A small tracked tractor has a tow hook at each end. This part carries the hook out beyond the hull floor.

- It lies against the flat underside of the floor, which is 2 mm thick, and is held by two M3 screws 7 mm either side of the centreline. Their line is the datum.
- The flat floor ends 10 to 12 mm outward of that line.
- The hook stands on two spacers, 9 mm high and 6 mm in diameter. They are held by M3 screws 8 mm either side of the centreline, 32.5 mm outward. Their locknuts, 6.4 mm over the corners, sit below.
- A charging socket begins 23.5 mm from the centreline on one side.
- Pull: up to 50 N, level, 11 mm above the floor's underside.
- Dry use, with knocks from below.
- 400 a year.

The hook pulls above its support, so this part must resist bending more than tension. A flat plate does that without a fold, and it keeps the belly high. I cut it by laser from 2 mm 5052 sheet.

The pull acts 12 mm above the middle of the sheet: 50 x 12 = 600 N mm. The weakest section is across the hook screws, where 26 mm of width less two 3.4 mm holes leaves 19.2 mm. Its section modulus is 19.2 x 2² / 6 = 12.8 mm³, so the stress is 47 MPa, well within what this sheet carries.

The plate is 32 mm wide under the floor, clear of the socket, and narrows to 24 mm at the tip. The tip lies 5.5 mm beyond the hook screws, so the locknuts sit fully on metal. All four holes are plain clearance holes, and the outer corners are rounded.

The model, in CadQuery:

```python
"""Hook tongue. The line of the floor's screws, the brief's datum, is y = 46; outward is -y, and the face z = 2 lies against the floor."""

import cadquery as cq

CLEAR = {2: 2.4, 2.5: 2.9, 3: 3.4, 4: 4.5}
HULL_T = 2
TONGUE_SCREWS, HOOK_SCREWS = ((-7, 46), (7, 46)), ((-8, 13.5), (8, 13.5))

piece = (
    cq.Workplane("XY")
    .polyline([(-12, 8), (12, 8), (16, 30), (16, 52), (-16, 52), (-16, 30)])
    .close()
    .extrude(HULL_T)
    .edges("|Z and (not <Y)")
    .fillet(3)
    .edges("|Z and <Y")
    .fillet(1)
    .faces(">Z")
    .workplane(origin=(0, 0, 0))
    .pushPoints(TONGUE_SCREWS + HOOK_SCREWS)
    .hole(CLEAR[3])
)

result = piece
```
